- The front shelf upright of an incubator chamber, one on each side wall. It carries the front hooks of up to five tray supports.
- It hangs on two wall pins, 510 mm apart in height. From the wall, each has an 8.1 mm neck from 15.8 to 17.3 mm, then a 10 mm head.
- Hooks: 14 mm wide, 7 mm from tip to crown, with a 2 mm gap that drops over a sheet edge. Seats are 30 mm apart, from 48.8 to 468.8 mm above the lower pin.
- A hook enters 8 mm ahead of its seat, slides back and drops. Drawing a tray must not drag it forward again.
- A stop 530.3 mm above the lower pin, 12.4 to 21 mm from the wall, must limit lift to 0.3 mm. It comes off by a thumb screw, and leaves its boss on the wall in line with the pins, 541 mm above the lower one: 10 mm long, 18 mm across the foot.
- Load: 33.5 N a hook, 168 N in all.
- It comes out without tools, for 70% ethanol or an autoclave at 121 °C.
- 4,000 a year.

Each seat has to let a hook in sideways, then hold it. The slots are therefore stepped: 31 mm wide above, for the 14 mm hook with 8 mm of slide either way, and 15 mm wide in the lowest 2.5 mm. A dropped hook must rise 2.5 mm before it can move forward. Slide room on both sides lets one part serve left and right walls.

The part is laser cut and folded from 1.2 mm stainless 304, which suits 4,000 a year and bears the autoclave. That sheet fits both the 1.5 mm necks and the 2 mm hooks.

A channel 17 mm deep puts its face on the necks, while its legs stand against the wall. At 42 mm wide, it keeps 3.1 mm of flat between slot and bend.

Keyholes with 12 mm entries and 8.7 mm slots pass the pin heads, then trap them. If one pin takes everything, its neck bears with 168 / (8.1 × 1.2) = 17 MPa. The top edge ends 0.3 mm under the stop. Once the stop is off, 12 mm of lift brings the entries to the pin heads, and the channel passes over the boss.

The part in CadQuery (millimetres):

```python
"""Upright. The wall is at x = 0, with the chamber toward -x; z = 0 lies 320 mm below the lower pin."""

import cadquery as cq

HANG_W = 14
HANG_SLIDE = 8
UPRIGHT = (42, 17)
UPRIGHT_T = 1.2
UPRIGHT_Z = (290, 850)
UPRIGHT_PINS = (320, 830)
SLOT_H, SLOT_STEP, SLOT_PITCH, SLOTS = 12, 2.5, 30, 15
TRAY_Z = range(350, 711, 90)
HANG = 18  # from a support's ledge to the middle of its hooks
PIN = 10
NECK = (8.1, 1.5)
NECK_SLOT = NECK[0] + 0.6

low = HANG_W + 1
high = HANG_W + 1 + 2 * HANG_SLIDE

(wide, deep), first = UPRIGHT, TRAY_Z[0] + HANG + 0.8
edges = [first + k * SLOT_PITCH for k in range(SLOTS)]
tall = UPRIGHT_Z[1] - UPRIGHT_Z[0]

# Folded sheet; the inside radius is one thickness.
inside = (
    cq.Workplane("XY", origin=(UPRIGHT_T - deep, 0, UPRIGHT_Z[0]))
    .box(deep - UPRIGHT_T, wide - 2 * UPRIGHT_T, tall, centered=(False, True, False))
    .edges("|Z and <X")
    .fillet(UPRIGHT_T)
)
upright = (
    cq.Workplane("XY", origin=(-deep, 0, UPRIGHT_Z[0]))
    .box(deep, wide, tall, centered=(False, True, False))
    .edges("|Z and <X")
    .fillet(2 * UPRIGHT_T)
    .cut(inside)
)

face = cq.Workplane("YZ", origin=(-deep, 0, 0))
upright = (
    upright
    .cut(
        face.pushPoints([(0, z + SLOT_STEP / 2) for z in edges])
        .rect(low, SLOT_STEP)
        .extrude(UPRIGHT_T)
    )
    .cut(
        face.pushPoints([(0, z + (SLOT_STEP + SLOT_H) / 2) for z in edges])
        .rect(high, SLOT_H - SLOT_STEP)
        .extrude(UPRIGHT_T)
    )
)

# Keyholes that hang on pins at these places.
upright = (
    upright
    .cut(
        face.pushPoints([(0, z + NECK[0] / 2 - 10) for z in UPRIGHT_PINS])
        .slot2D(20, NECK_SLOT, 90)
        .extrude(UPRIGHT_T)
    )
    .cut(
        face.pushPoints([(0, z - 12) for z in UPRIGHT_PINS])
        .circle(PIN / 2 + 1)
        .extrude(UPRIGHT_T)
    )
)

result = upright
```
